An aluminium lever turns beside the wearer's right shoulder, and this lid closes its inner side. Datum: the pivot axis; z runs outward from the face of the fixed link, which the lid must never touch.

The lever's core lies between z = 6.5 and 23.5 and is 26.6 mm wide. One leg runs 80 mm along -x, the other 44 mm at 35 degrees above +x. The outer shell meets the lid at z = 16.5, on an outline 32 mm wide that ends at 92 and 47 mm.

These must pass: an 18 mm pivot flange; a 6 mm post, 16.5 mm up the short leg; a 20 mm wide bar leaving that leg, underside at z = 14.5; a 10 mm screw head at the long end, centred at z = 16.5; and a 5 mm thick crank folded along the -y side from x = -52.

The core has an M3 thread at (26.6, 18.6), the shell a screw boss at (-84.6, 9). Knocks only, down to -20 °C. 1,000 a year.

No working load reaches this lid; it gets knocked against door frames and tools. Unfilled PA6 gives under a blow where a stiffer, filled grade would sooner crack. It is injection moulded as a tray with 2.2 mm walls and 1° of draft.

The floor lies against the core and is 2.5 mm thick, which leaves 4 mm to the fixed link. The walls clear the core by about 0.3 mm or more.

A window of 36.5 x 21 mm along the short leg lets the pivot flange and the post through, with 1.5 mm beside the flange. The rim is notched for the bar, the screw head and the crank; the shell closes round the rest of each. A second, smaller window opens the floor under the long leg.

One M3 screw holds the lid to the core. At the far end a 2.9 mm screw, with its head sunk in a well, draws lid and shell together. The boss round that well is 8.6 mm across and centred 84.6 mm out, so it reaches in to 80.3 mm: it clears the core's end at 80 by 0.3 mm, leaves 1.2 mm of wall round the well, and lets the lid drop on without forcing. At 9.4 mm across it would reach in to 79.9 mm, 0.1 mm into the core.

CAD program (CadQuery, mm):

```python
"""Right lever lid."""

from math import copysign, cos, radians, sin, tan
import cadquery as cq

DRAFT = 1
WALL = 2.2


def turned(corners, angle):
    """The corners (x, y[, radius]) turned about the origin."""
    c, s = cos(radians(angle)), sin(radians(angle))
    return [(x * c - y * s, x * s + y * c, *r) for x, y, *r in corners]


def rect(x0, x1, y0, y1, r=0):
    return [(x0, y0, r), (x1, y0, r), (x1, y1, r), (x0, y1, r)]


def directions(points, k):
    """The unit directions into and out of a corner."""
    return (points[k] - points[k - 1]).normalized(), (points[(k + 1) % len(points)] - points[k]).normalized()


def inset(corners, by):
    """The counterclockwise outline drawn in all round; outer corners tighten and inner ones open."""
    points = [cq.Vector(x, y) for x, y, r in corners]
    out = []
    for k, (x, y, r) in enumerate(corners):
        a, b = directions(points, k)
        to = points[k] + cq.Vector(0, 0, 1).cross(a + b) * (by / (1 + a.dot(b)))
        out.append((to.x, to.y, r and r - by * copysign(1, a.cross(b).z)))
    return out


def outline(corners, z):
    """The closed wire through corners (x, y, radius) at height z."""
    points = [cq.Vector(x, y) for x, y, r in corners]
    wire = cq.Workplane("XY", origin=(0, 0, z))
    for k, (x, y, r) in enumerate(corners):
        a, b = directions(points, k)
        a = a * -1
        half = a.getAngle(b) / 2
        start = points[k] + a * (r / tan(half))
        wire = wire.lineTo(start.x, start.y) if k else wire.moveTo(start.x, start.y)
        if r:
            middle = points[k] + (a + b).normalized() * (r / sin(half) - r)
            end = points[k] + b * (r / tan(half))
            wire = wire.threePointArc((middle.x, middle.y), (end.x, end.y))
    return wire.close().val()


def drafted(corners, z0, z1, edge=0):
    """The outline at z0, drawn in by the draft up to z1, with a bevel of size edge at that end."""
    slope, way = tan(radians(DRAFT)), copysign(1, z1 - z0)
    levels = [(z0, 0), (z1 - way * edge, (abs(z1 - z0) - edge) * slope)]
    if edge:
        levels.append((z1, abs(z1 - z0) * slope + edge))
    return cq.Workplane(obj=cq.Solid.makeLoft([outline(inset(corners, by), z) for z, by in levels], True))


def peg(x, y, d, z0, z1):
    """A round boss or core pin, d across at z0 and drawn in toward z1."""
    high = z1 - z0
    return cq.Workplane(obj=cq.Solid.makeCone(d / 2, d / 2 - high * tan(radians(DRAFT)), high, cq.Vector(x, y, z0)))


KINK = 35
CORE_HALF = 13.3
CORE_LONG = 80
CORE_ARM = 44
CORE_LOW = 6.5
LEVER_HALF = 16
LEVER_LONG = 92
LEVER_ARM = 47
LEVER_LOW = 4
SCREW_Z = 16.5
SCREW_HEAD_D = 10
LID_SCREW_X, LEVER_JOIN, LEVER_JOIN_SEAT = 32.5, (84.6, 9), 7
CRANK_X = 87
CRANK_THICK = 5
CRANK_GRIP = 36
BAR_WIDE, BAR_THICK, BAR_Z = 20, 8, 18.5
TAPPING_D = 2.9
BOSS_D = 6.4
WELL_D = 6.2
CLEAR = {2.9: 3.2, 3: 3.4, 4: 4.5}
ARM_ANGLE = 180 - KINK  # the arm, seen from the lever


def clearance(x, y, d, z0, z1):
    return cq.Workplane("XY", origin=(x, y, z0)).circle(CLEAR[d] / 2).extrude(z1 - z0)


def well(x, y, face, seat):
    """The recess for a screw's head."""
    return peg(x, y, WELL_D + 2 * (seat - face) * tan(radians(DRAFT)), face - 1, seat)


def elbow(half, lever, arm, r):
    """The kinked outline of the lever's two legs."""
    inner = half * tan(radians(KINK / 2))
    return [(lever, -half, r), (lever, half, r), (inner, half, 6), *turned([(arm, -half, r), (arm, half, r)], ARM_ANGLE), (-inner, -half, half)]


LEVER_OUTLINE = elbow(LEVER_HALF, LEVER_LONG, LEVER_ARM, 3)

# Where the arm bar, the lead screw's head and the folded crank pass the wall.
bar = drafted(
    turned(rect(CORE_ARM - 1, LEVER_ARM + 1, -BAR_WIDE / 2 - 0.4, BAR_WIDE / 2 + 0.4), ARM_ANGLE),
    SCREW_Z, BAR_Z - (BAR_THICK / 2 + 0.3),
)
groove = (
    cq.Workplane("XY", origin=(0, 0, SCREW_Z))
    .polyline([
        (CRANK_X - CRANK_GRIP, -LEVER_HALF - 1), (LEVER_LONG + 1, -LEVER_HALF - 1), (LEVER_LONG + 1, 0),
        (CORE_LONG + 2, 0), (CORE_LONG + 2, -CORE_HALF), (CRANK_X - CRANK_GRIP, -CORE_HALF),
    ])
    .close()
    .extrude(-(CRANK_THICK / 2 + 0.3))
)
head = cq.Workplane("YZ", origin=(LEVER_LONG - 4, 0, SCREW_Z)).circle(SCREW_HEAD_D / 2 + 0.4).extrude(5)

# The windows in the floor, along the arm and along the lever.
arm_window = (
    cq.Workplane("XY", origin=(7.75, 0, LEVER_LOW))
    .rect(36.5, 21)
    .extrude(CORE_LOW + 1 - LEVER_LOW)
    .edges("|Z")
    .fillet(7)
    .rotate((0, 0, 0), (0, 0, 1), ARM_ANGLE)
)
lever_window = (
    cq.Workplane("XY", origin=(36, 0, LEVER_LOW))
    .rect(28, 11)
    .extrude(CORE_LOW + 1 - LEVER_LOW)
    .edges("|Z")
    .fillet(1.5)
)

arm_screw = turned([(LID_SCREW_X, 0)], ARM_ANGLE)[0]

lid = (
    drafted(LEVER_OUTLINE, SCREW_Z, LEVER_LOW, 2)
    .cut(drafted(inset(LEVER_OUTLINE, WALL), SCREW_Z, CORE_LOW))
    .cut(bar)
    .cut(groove)
    .cut(head)
    .union(peg(*LEVER_JOIN, BOSS_D, CORE_LOW - 0.3, SCREW_Z))
    .union(peg(*LEVER_JOIN, WELL_D + 2.4, CORE_LOW - 0.3, LEVER_JOIN_SEAT + 2))  # no wider, so that it clears the core's end
    .cut(arm_window)
    .cut(lever_window)
    .cut(well(*LEVER_JOIN, LEVER_LOW, LEVER_JOIN_SEAT))
    .cut(clearance(*LEVER_JOIN, TAPPING_D, LEVER_LOW, SCREW_Z))
    .cut(clearance(*arm_screw, 3, LEVER_LOW, CORE_LOW))
)

result = lid.mirror("YZ")
```
